- Carries a limit switch under a swinging finger, and the stop that catches the finger if the batteries are reversed.
- Datum: middle of the floor slot, at the floor's top face; x to the right as seen from the front, z up.
- Floor: 3 thick, slot 10.4 x 3.4.
- Switch: 12.8 long and 5.8 thick, on the front face. Two M1.6 x 10 screws at x ±3.25, z 6.5. It is adjusted once within their play.
- Stop: an M2.5 x 6 screw, put in from behind, axis at x 9.2, z 10.3. Its end must reach under the finger, which is 3 thick and runs 0.5 in front of the stand. The finger lands on it with 12 N, mostly downward.
- Room: a rotating disc, 18 across, has its axis at x -6.5, z 24.
- 1,000 a year.

Both the switch and the stop need threads in a small upright plate. I laser-cut it from 3 mm acrylic and drill and tap its three holes in a jig, since loose nuts would be hard to reach behind it.

The plate is 20 x 11.5, which backs the whole switch and stays 3.5 below the disc. The stop screw's axis falls less than 2 mm from the upper corner, where a 2.5 thread would break out. An ear of 3.75 radius round it leaves 2.5 mm of wall, and 1.5 fillets ease its roots. With 3 mm of thread, the 6 mm screw stands out 3 and reaches 2.5 under the finger.

A single tab, 10 wide with chamfered corners, goes into the floor slot and is bonded with epoxy. The stop's load is mostly downward, so the plate's lower edge carries it on the floor. It acts about 1.75 in front of the plate, though, and the bond must keep the plate from tipping: 12 N x 1.75 is 21 N mm, or 7 N on the back of the 3 deep tab. Over 30 mm² that is under 0.3 MPa, which epoxy holds easily.

The model, in build123d:

```python
"""Switch stand, drawn flat: y is the brief's z, and z runs from the back face at 0 to the front face at T.

SHAFT and LIMIT places count from the middle of the case and the floor's underside; STOP_AT and STAND_HOLES count from the brief's datum.
"""

import math
from build123d import *

T = 3  # acrylic sheet
SCREW = 2.5
SMALL = 1.6
TAB = 10
LEAD_IN = 0.5  # chamfer on the corners of every tab
SHAFT_X, SHAFT_Z = -15, 27
BOW_R = 41  # the finger's outer edge, an arc about its shaft
BELLY_ANGLE, BELLY_R = 6, 15
CAM_R = 11.5
SCOOP_R = 18  # hollow in the belly, which clears the switch
BACK_STOP = -8
LIMIT_X, LIMIT_Z = -8.5, 9.5
LIMIT_PITCH = 6.5
STAND_L = 20
STAND_H = 11.5
STOP_BOSS_R = 3.75
STOP_ANGLE = 70


def polar(radius, angle):
    return Vector(radius * math.cos(math.radians(angle)), radius * math.sin(math.radians(angle)))


BELLY = polar(BOW_R - BELLY_R, BELLY_ANGLE)


def corner(a, b, across):
    """The angle between two sides of a triangle."""
    return math.degrees(math.acos((a ** 2 + b ** 2 - across ** 2) / (2 * a * b)))


SCOOP = polar(CAM_R + SCOOP_R, BELLY_ANGLE - corner(CAM_R + SCOOP_R, BELLY.length, BELLY_R + SCOOP_R))  # touches cam and belly
STOP_AT = (SCOOP + polar(SCOOP_R - SCREW / 2, STOP_ANGLE)).rotate(Axis.Z, BACK_STOP) + Vector(SHAFT_X - LIMIT_X, SHAFT_Z - T)  # on the stand
STAND_HOLES = [Vector(side * LIMIT_PITCH / 2, LIMIT_Z - T) for side in (-1, 1)]


def tab(width=TAB):
    with BuildSketch() as feature:
        Rectangle(width, T, align=(Align.CENTER, Align.MIN))
        chamfer(feature.vertices().group_by(Axis.Y)[-1], LEAD_IN)
    return feature.sketch


with BuildPart() as stand:
    with BuildSketch() as outline:
        Rectangle(STAND_L, STAND_H, align=(Align.CENTER, Align.MIN))
        with Locations(STOP_AT):
            Circle(STOP_BOSS_R)  # ear for the stop screw
        fillet([outline.vertices().sort_by_distance(middle)[0] for middle in ((0, STAND_H), (STAND_L / 2, STAND_H / 2))], T / 2)  # the ear's roots
        add(tab(), rotation=180)  # bonded in the floor
    extrude(amount=T)
    with Locations((0, 0, T)):
        with Locations(*STAND_HOLES):
            Hole(SMALL / 2)  # tapped M1.6 right through
        with Locations(STOP_AT):
            Hole(SCREW / 2)  # tapped M2.5 right through

result = stand.part
```
